Job: the top member of a loose stirrup that clamps a truck's fork to the roof of a fork pocket. The operator turns a star knob with an M16 × 80 stud. The stud stands on the roof and lifts the stirrup, whose jaw presses the fork up from below.

Heights are from the jaw's underside. The jaw is 8 mm thick, the fork on it 40 to 50 mm, and the roof over the fork 12 mm, so the roof's top is at 70 mm at most. Two side cheeks, 75 mm wide, rise to 93 mm, with their inner faces 158 mm apart. The stud is midway between them.

At full reach each clamp holds 5.1 kN with the load straight ahead. With the load out to one side, allow 8.5 kN on one clamp. The pocket's notch gives 82 mm along the fork. Rain and mud are normal. Forty a year.

This is a short beam with the stud's force in its middle and a cheek at each end. At worst the bending moment is 8.5 kN × 158 mm / 4 = 0.34 kN m.

A sawn piece of S355 flat bar, 158 × 75 × 20 mm, does the job. Less the 16 mm hole, its section modulus is 3.9 cm³, so it bends to about 85 MPa. The 20 mm thickness also gives the M16 thread 1.25 diameters of length, without a nut to lose.

With its top flush with the cheeks at 93 mm, its underside is at 73. That leaves 3 mm over the roof with the thickest fork, and 13 mm with the thinnest. The width matches the cheeks, so the weld runs along their full edge.

The thread is cut after welding and masked when the stirrup is painted.

CAD program (CadQuery, mm):

```python
"""Clamp bridge. Top of a loose stirrup round fork and roof. The knob lifts only the stirrup, whose jaw presses the fork up against the roof.

z = 0 is the bridge's underside, 73 mm above the jaw's.
"""

import cadquery as cq

POCKET_W = 160
BRIDGE_W = 75
BRIDGE_T = 20
STIRRUP_PLAY = 1
STIRRUP_W = POCKET_W - 2 * STIRRUP_PLAY


bridge = (
    cq.Workplane("XY")
    .box(STIRRUP_W, BRIDGE_W, BRIDGE_T, centered=(True, True, False))
    .faces(">Z")
    .workplane(origin=(0, 0, 0))
    .hole(16)
)

result = bridge
```
